This cross member carries the rear feet of a three-phase switch inside a welded cabinet frame. It spans 840 mm between two side rails and is welded to both. Take the middle of the span and the beam's vertical front plane as datum. The two feet come up from below, each with an M8 x 16 bolt, 25 mm behind that plane, at 202 mm to the left and 352 mm to the right. Each foot is 5 mm thick and its washer 2 mm. Nobody can hold a nut above. A cable rail is welded across the top, its underside 90 mm above the face that the feet bear on. The switch weighs about 44 kg, and its drive rod can add 1.7 kN up or down. 400 a year.

Two faces 90 mm apart, one to bolt to and one to weld to, suggest a channel on its side. I take stock S235 channel 90 x 45 x 6 mm, sawn to 840 mm and coated with the frame.

Weight and rod force make 2.13 kN. Put at mid-span as the worst case, they bend the beam with 448 N m. With a section modulus of about 26.5 cm³ that is 17 MPa, so the height comes from the neighbours and not from strength.

Only the lower flange is drilled. Its two holes are tapped M8, because a nut can't be held there. The 6 mm flange gives nearly five turns, and the bolt has 9 mm left after foot and washer, so it passes right through. The 45 mm flange leaves 20 mm from the hole's centre to the free edge.

The part in FreeCAD (millimetres):

```python
"""Switch beam. Its back is the front plane, z = 0; z points to the rear and y down, from mid-height. Its lower flange, at +y, is tapped for the switch's feet."""

import FreeCAD as App
import Part
from FreeCAD import Vector

WIDTH = 900
MIDDLE = WIDTH / 2
MEMBER_DEEP = 30
CLEAR_X = WIDTH - 2 * MEMBER_DEEP
PHASE_MID = 525
SWITCH_HALF = 305
BEAM_HIGH, BEAM_FLANGE, BEAM_THICK, BEAM_HOLE = 90, 45, 6, 25
KNIFE_BOLT_X = SWITCH_HALF - 28
BEAM = (BEAM_HIGH, BEAM_FLANGE, BEAM_THICK)

KNIFE_BOLTS = [PHASE_MID + side * KNIFE_BOLT_X - MIDDLE for side in (-1, 1)]


def beam(wide, legs, wall):
    """A channel from side to side, with its back on z = 0."""
    outside = Part.makeBox(CLEAR_X, wide, legs, Vector(-CLEAR_X / 2, -wide / 2, 0))
    inside = Part.makeBox(CLEAR_X + 2, wide - 2 * wall, legs, Vector(-CLEAR_X / 2 - 1, wall - wide / 2, wall))
    return outside.cut(inside)


holes = [Part.makeCylinder(8 / 2, BEAM_HIGH, Vector(x, 0, BEAM_HOLE), Vector(0, 1, 0)) for x in KNIFE_BOLTS]

result = beam(*BEAM).cut(holes)
Part.show(result)
```
